Two of the openings round a drone's hub need a removable hatch that keeps spray and fingers off the electronics. The opening lies between two flat plates 45 mm apart. Behind its middle, halfway up, stands a 6 mm square post with an M3 thread facing outward, and the hatch rests on that post. A bar 8 mm wide and 5 mm high runs out through the opening, square to it, directly under the upper plate, with its centre 37.4 mm to one side of the middle. On the second opening the bar is on the other side. Cables pass from 77 mm either side of the middle outward. The hatch carries no load but shakes with rotors at about 32 Hz. It should come off with one tool. 60 are needed a year.

One screw is all the post offers, so something else has to stop the hatch from turning. The two plates do that: at 44.6 mm high it has 0.2 mm of play at each. It is 146 mm long, which leaves the cables 4 mm at either end.

The bar passes through a notch 11 mm wide that reaches 6 mm below the upper plate, so it has 1.5 mm free on each side and 1 mm underneath. The 3.4 mm screw hole is exactly in the middle and both faces are alike. Turned over, the same piece therefore fits the mirrored opening, and one drawing covers both.

With no load to carry, 1.2 mm phenolic laminate is enough. It is light, doesn't conduct if it touches a lead, and is routed from sheet in one pass without tooling.

CAD program (build123d, mm):

```python
"""Puck panel. Notched for a puck's bar; turned over, it serves the other side."""

import math
from build123d import *

CLEAR = {2: 2.4, 2.5: 2.9, 3: 3.4, 4: 4.5, 5: 5.5}
HUB_GAP = 45
PANEL_T = 1.2
PANEL_L = 146
PANEL_PLAY = 0.4
PUCK_XY = (211, -165)
TONGUE_HEADING = 150
PUCK_BAR = (8, 5)


def polar(r, angle):
    return r * math.cos(math.radians(angle)), r * math.sin(math.radians(angle))


def turned_by(points, angle, centre=(0, 0)):
    """Points turned about the origin, then moved to centre."""
    c, s = polar(1, angle)
    return [(centre[0] + c * x - s * y, centre[1] + s * x + c * y) for x, y in points]


PUCK_BAR_ASIDE = turned_by([PUCK_XY], -TONGUE_HEADING)[0][1]


def panel_outline(screw_up=0):
    """A hatch to the boards and plugs: the plates keep it from turning about its one screw."""
    with BuildSketch() as outline:
        RectangleRounded(PANEL_L, HUB_GAP - PANEL_PLAY, 1)
        with Locations((0, screw_up)):
            Circle(CLEAR[3] / 2, mode=Mode.SUBTRACT)
    return outline.sketch


with BuildPart() as panel:
    with BuildSketch():
        add(panel_outline())
        with Locations((PUCK_BAR_ASIDE, HUB_GAP / 2)):
            RectangleRounded(PUCK_BAR[0] + 3, 2 * PUCK_BAR[1] + 2, 2.2, mode=Mode.SUBTRACT)
    extrude(amount=PANEL_T)

result = panel.part
```
